- This is the inner half of a wheel arm on a sewer crawler; it closes two gear legs. 200 a year.
- Datum: midway between the input axes, on the face toward the body; u along, v up, z outward. The arm's other half joins at z = 11.
- Input axes (±100, 0): tubes with a 34 mm spigot, 11 long, shoulder at z = 0, held by a circlip in a groove at z = 6.8.
- Idler pins, 10 diameter, at (±135.1, −54.1), from z = 4; their far ends rest with a little play in the other half. The gears' middle plane is z = 18.
- Wheel shafts at (±170.3, −108.2): bearing 32 × 9, z = 2 to 11. The shafts end inside.
- Gear rooms: radius 34.5 round each axis; the other half carries a seal cord whose groove ends 3.3 outside them.
- M8 bolts at (±50, −18), 12 kN each, with spacers whose 14 mm spigots are 7 long; M6 bolts to a cross plate at (±50, −47.5).
- Torque 11 N m a leg, 20 at peak.
- Floor 110 below the wheel axes. Grease inside, to be filled and drained; sewage outside.

Gear centres decide this part, so both trains' pin holes and bearing seats are bored in one set-up, to 0.04 and 0.05 mm. It is milled from 6061 plate, 11 mm thick. The tubes' 34 mm bores place the first gear of each train, yet no such limit is set for them. They must be bored in the same set-up, to 0.05 mm, or the first mesh may bind.

The idler pin takes both tooth forces: 2 × 20 / 0.03225 = 1.24 kN at peak. The pin is pressed 7 mm deep, 6.5 of it behind the lead-in. Held here alone, it would load the seat's edge with 1,240 / 65 + 6 × 1,240 × 10.75 / (10 × 6.5²) = 208 MPa. That is close to the alloy's yield of about 240, so the support at the pin's far end matters. The wheel bearing's seat is 9.1 deep over a small relief, which leaves a closed 1.5 mm floor, so no seal is needed on this side.

The legs are 80 wide. That gives 40 mm round each axis, just past the cord's groove at 37.8. The square feet have 18 mm corners and stay about 60 mm above the floor. A bridge joins the legs and takes the four bolts to body and cross plate.

Sinks of 48 × 4.2 make room for the tubes' circlips. Twelve countersunk M4 screws close the arm from the body side. An M8 × 1 port low in each gear room serves to fill, drain and test.

CAD program (CadQuery, mm):

```python
"""Arm cover."""

import math
import cadquery as cq


def polar(radius, angle):
    return radius * math.cos(math.radians(angle)), radius * math.sin(math.radians(angle))


CLEAR = {2: 2.4, 2.5: 2.9, 3: 3.4, 4: 4.5, 5: 5.5, 6: 6.6, 8: 9}
SUNK_HEAD = 2.24  # ISO 10642: head over thread
LEAD = 0.5  # lead-in of bores
GRIP = 0.03
H7, END_PLAY = 0.01, 0.1  # the drive's standing outer rings slide in their seats, with end play
B6002 = (15, 32, 9)
ARM_MODULE = 1.5
ARM_TEETH = 43
ARM_STEP = ARM_MODULE * ARM_TEETH
AXLE_Y, LEG_SLOPE, ARM_R, FOOT_R = 100, 57, 40, 18
ARM_COVER_T = 11
ARM_ROOM = 14
BRIDGE_TOP, BRIDGE_LOW, DIP_R, ARCH_R = -8, -58, 12, 40
ARM_PIN, ARM_PIN_IN = (10, 24), 3  # idler pin, and its depth in the arm's other half


def leg(end, along, across=0):
    """A place on the leg at that end of the arm, measured down from the input axis."""
    (c, s) = polar(1, LEG_SLOPE)
    return end * (AXLE_Y + along * c + across * s), -along * s + across * c


ENDS = (1, -1)
ARM_SCREWS = [leg(e, a * ARM_STEP, t * 32) for e in ENDS for a in (0.5, 1.5) for t in ENDS] + [leg(e, 2 * ARM_STEP + 30, t * 30) for e in ENDS for t in ENDS]
ARM_PORTS, PORT_PLUG = [(leg(e, 2 * ARM_STEP)[0], leg(e, 2 * ARM_STEP)[1] - 29) for e in ENDS], (8, 8)  # DIN 906 M8 x 1 at the bottom of each gear room, to test, drain and grease it
STANDOFF_SPIGOT = 34
STANDOFF_SINK = (48, 4.2)
PLATE_BOLTS = [(e * 50, -47.5) for e in ENDS]
ARM_BOLTS = [(e * 50, -18) for e in ENDS]
ARM_BOLT = (8, 60)
SPACER_SPIGOT = (14, 7)
WHEEL_SEAT = (B6002[1] + H7, B6002[2])
PIN_SEAT = ARM_PIN[0] - GRIP

TOP = cq.Workplane("XY", origin=(0, 0, ARM_COVER_T))
# Seen from below, x runs the other way; the hole patterns are symmetrical about x = 0
UNDERSIDE = cq.Workplane(cq.Plane(origin=(0, 0, 0), xDir=(-1, 0, 0), normal=(0, 0, -1)))


def arm_blank(thickness):
    foot = 2 * ARM_STEP + ARM_R
    dip = AXLE_Y - math.sqrt(ARM_R**2 - BRIDGE_TOP**2)
    arch = leg(1, (leg(1, 0, -ARM_R)[1] - BRIDGE_LOW) / math.sin(math.radians(LEG_SLOPE)), -ARM_R)
    half = (
        cq.Workplane("XY")
        .moveTo(0, BRIDGE_TOP)
        .lineTo(dip, BRIDGE_TOP)
        .threePointArc((AXLE_Y, ARM_R), leg(1, 0, ARM_R))
        .lineTo(*leg(1, foot, ARM_R))
        .lineTo(*leg(1, foot, -ARM_R))
        .lineTo(*arch)
        .lineTo(0, BRIDGE_LOW)
        .close()
        .extrude(thickness)
    )
    for point, radius in ((leg(1, foot, ARM_R), FOOT_R), (leg(1, foot, -ARM_R), FOOT_R), (arch, ARCH_R), ((dip, BRIDGE_TOP), DIP_R)):
        corner = cq.selectors.NearestToPointSelector((*point, thickness / 2))
        half = half.edges("|Z").edges(corner).fillet(radius)
    return half.mirror("YZ", union=True)


cover = arm_blank(ARM_COVER_T)

# Standoffs, idler pins, wheel bearings and plate bolts
cover = (
    cover.copyWorkplane(TOP)
    .pushPoints([leg(e, 0) for e in ENDS])
    .cboreHole(STANDOFF_SPIGOT, *STANDOFF_SINK)
    .copyWorkplane(TOP)
    .pushPoints([leg(e, ARM_STEP) for e in ENDS])
    .hole(PIN_SEAT, ARM_PIN[1] - ARM_PIN_IN - ARM_ROOM)
    .copyWorkplane(TOP)
    .pushPoints([leg(e, 2 * ARM_STEP) for e in ENDS])
    .cboreHole(26, WHEEL_SEAT[0], WHEEL_SEAT[1] + END_PLAY, WHEEL_SEAT[1] + END_PLAY + 0.4)
    .copyWorkplane(TOP)
    .pushPoints(PLATE_BOLTS)
    .hole(CLEAR[6])
)

# Ports, countersunk screws and arm bolts
cover = (
    cover.copyWorkplane(UNDERSIDE)
    .pushPoints(ARM_PORTS)
    .hole(PORT_PLUG[0])  # M8 x 1
    .copyWorkplane(UNDERSIDE)
    .pushPoints(ARM_SCREWS)
    .cskHole(CLEAR[4], SUNK_HEAD * 4, 90)
    .copyWorkplane(UNDERSIDE)
    .pushPoints(ARM_BOLTS)
    .cboreHole(CLEAR[ARM_BOLT[0]], SPACER_SPIGOT[0], SPACER_SPIGOT[1] + 0.5)
)

# Lead-ins at the mouths of the seats
SEATS = (STANDOFF_SPIGOT, PIN_SEAT, WHEEL_SEAT[0], SPACER_SPIGOT[0])
cover = (
    cover.faces("<Z or >Z")
    .edges("%CIRCLE")
    .filter(lambda e: any(abs(2 * e.radius() - d) < 1e-3 for d in SEATS))
    .chamfer(LEAD)
)

result = cover
```
